180 a year, six per machine: covers for the front of a wafer stocker's base, where cables run just above the floor.

Each closes a field 427 mm wide and 230 mm high, whose lower edge is 110 mm above the floor. Above and below are frame tubes, left and right slim studs. The frame is welded, so expect about a millimetre of scatter. Depths are from the frame's front face. The cover's face should lie at 1 mm. The cable deck begins at 38 mm and must stay free.

The studs have one M4 thread each for this cover, in the flank at 21 mm depth. The left one is 25 mm below the field's top, the right one 25 mm above its bottom. They can be reached from inside while the machine is being built, and no screw head may be visible from the front.

Shoes and trolley wheels will knock against it now and then. It is wiped regularly, in a cleanroom.

A flat sheet this thin would drum and dent at the first kick, so the cover is a shallow tray with all four edges folded back. It is laser-cut from 1.21 mm DC01, folded on a press brake and powder coated. The folds reach 29.5 mm deep, 8.5 mm short of the cable deck.

The face is 425 × 228 mm, which leaves 1 mm on every side for the frame's scatter. The two side folds stand about 2° open, so that their edges bear on the studs although the bends don't touch them.

Two screws are enough for such a small tray because they sit at opposite corners: high on the left, low on the right. On one common axis they would let it swivel. The left hole is round, 4.5 mm, and fixes the height. The right one is an upright slot of 7.5 mm, which allows 1.5 mm each way. Both are in the side folds, so the front stays plain and easy to wipe.

The model, in build123d:

```python
"""Skirt panel; x and z from the middle of its field, y inward from the frame's front face."""

from math import atan2, degrees, radians, tan
from build123d import *

X, Y, Z = Vector(1, 0, 0), Vector(0, 1, 0), Vector(0, 0, 1)
CUT = Mode.SUBTRACT
LENGTH = 3340
HEIGHT = 2900
FLOOR_GAP = 60
CORNER = 50
BAR = 30
LONG_SPAN = LENGTH - 2 * CORNER
SLIM_TUBE = (20, BAR, 2)
PANEL_T = 1.21
CLEAR = {3: 3.4, 4: 4.5, 5: 5.5, 6: 6.6, 8: 9, 10: 11}
SKIRT, FASCIA = (FLOOR_GAP + CORNER, 340), (2730, HEIGHT - CORNER)
WALL = (SKIRT[1] + BAR, FASCIA[0] - BAR)
FIELD = (WALL[0] + BAR, WALL[1] - BAR)
ROW_PITCH = 660
ROWS = [(FIELD[0] + k * ROW_PITCH, min(FIELD[0] + (k + 1) * ROW_PITCH - BAR, FIELD[1])) for k in range(4)]
STRIP_SPLIT = 1650
STRIP_ROWS = [(FIELD[0], STRIP_SPLIT), (STRIP_SPLIT + BAR, FIELD[1])]


def bays(posts, span, width=BAR):
    edges = [-span / 2, *(post + side * width / 2 for post in posts for side in (-1, 1)), span / 2]
    return list(zip(edges[::2], edges[1::2]))


def size(span):
    return span[1] - span[0]


def middle(span):
    return (span[0] + span[1]) / 2


def about(width, centre=0):
    return centre - width / 2, centre + width / 2


def spaced(count, pitch, centre=0):
    return [centre + (k - (count - 1) / 2) * pitch for k in range(count)]


SKIRT_STUDS = spaced(7, 447)
SKIRT_BAYS = bays(SKIRT_STUDS, LONG_SPAN, SLIM_TUBE[0])
PANEL_RECESS, FLUSH_RECESS, PANEL_BACK = 8, 1, BAR - 0.5
PANEL_SIDE_GAP, PANEL_END_GAP, PANEL_SLOT = 1, 1, 7.5  # room at the bends for the welded frame's scatter
PANEL_SCREW_Y = 21
PANEL_SCREW_INSET = 110
LOW_PANEL_INSET = 25


def staggered(zs):
    """The heights of a tray's screws on its left and on its right edge. No two share an axis, so that it can't swivel."""
    if size(zs) < size(ROWS[0]):
        return [zs[1] - LOW_PANEL_INSET], [zs[0] + LOW_PANEL_INSET]
    return [zs[0] + PANEL_SCREW_INSET, zs[1] - PANEL_SCREW_INSET], [middle(zs)]


PANEL_SCREWS = [[z for row in ROWS for z in staggered(row)[edge]] for edge in (0, 1)]


def block(xs, ys, zs, mode=Mode.ADD):
    with Locations((middle(xs), middle(ys), middle(zs))):
        Box(abs(size(xs)), abs(size(ys)), abs(size(zs)), mode=mode)


def flange(corner, out, up, length, height, t, radius=None, splay=0):
    """A bend of 90 degrees less splay, and its leg. corner: the middle of the sharp outer edge; out: the leg's outer side; up: the way it runs."""
    inner = radius or t
    outer = inner + t
    plane = Plane(corner, x_dir=out, z_dir=out.cross(up)).offset(-length / 2)
    with BuildSketch(plane) as face:
        with BuildLine():
            outside, inside = (CenterArc((-outer, outer), r, -90, 90 - splay) @ 1 for r in (outer, inner))
            leg = Vector(tan(radians(splay)), 1) * (height - outer)
            Line((-outer, 0), (-outer, t))
            Polyline(outside, outside + leg, inside + leg, inside)
        make_face()
    extrude(face.sketch, length, dir=plane.z_dir)


def tray(xs, zs, ys, t, ends=True, splay=0):
    """A sheet that faces -y, with its edges folded toward +y; the bends have an inner radius of one thickness."""
    width, height = size(xs) - 4 * t, size(zs) - (4 * t if ends else 0)
    block(about(width, middle(xs)), (ys[0], ys[0] + t), about(height, middle(zs)))
    for x, out in zip(xs, (-X, X)):
        flange((x, ys[0], middle(zs)), out, Y, height, size(ys), t, splay=splay)
    for z, out in zip(zs, (-Z, Z)) if ends else ():
        flange((middle(xs), ys[0], z), out, Y, width, size(ys), t)


def panel_screws(zs):
    """The heights at which a panel is screwed to the post on its left, and to the one on its right."""
    if zs not in (FIELD, *STRIP_ROWS):
        return staggered(zs)
    left, right = ([z for z in heights if zs[0] < z < zs[1]] for heights in PANEL_SCREWS)
    return (left[::3], [*right[:2], right[-1]]) if zs == FIELD else ([left[0], left[-1]], right[:1])


def panel_splay(recess, t):
    """The side flanges are left so many degrees open: their edges bear on the posts, and spring in where a bay is narrow."""
    return int(10 * degrees(atan2(PANEL_SIDE_GAP, PANEL_BACK - recess - 2 * t))) / 10


def panel_gap(y, recess, t):
    return PANEL_SIDE_GAP - (y - recess - 2 * t) * tan(radians(panel_splay(recess, t)))


def panel(xs, zs, recess=PANEL_RECESS, t=PANEL_T, ends=True):
    splay, x = panel_splay(recess, t), size(xs) / 2 - panel_gap(PANEL_SCREW_Y, recess, t)
    tray(about(size(xs) - 2 * PANEL_SIDE_GAP), about(size(zs) - 2 * PANEL_END_GAP), (recess, PANEL_BACK), t, ends, splay)
    for side, heights in zip((-1, 1), panel_screws(zs)):
        outside = Plane((side * x, PANEL_SCREW_Y, -middle(zs)), x_dir=Z, z_dir=(side * X).rotate(Axis.Z, -side * splay))
        with BuildSketch(outside) as holes:  # one round hole sets the panel's height; the others are slots
            for z in heights:
                with Locations((z, 0)):
                    if (side, z) == (-1, heights[0]):
                        Circle(CLEAR[4] / 2)
                    else:
                        SlotOverall(PANEL_SLOT, CLEAR[4])
        extrude(holes.sketch, 2 * t, both=True, mode=CUT)


with BuildPart() as piece:
    panel(SKIRT_BAYS[1], SKIRT, FLUSH_RECESS)

result = piece.part
```
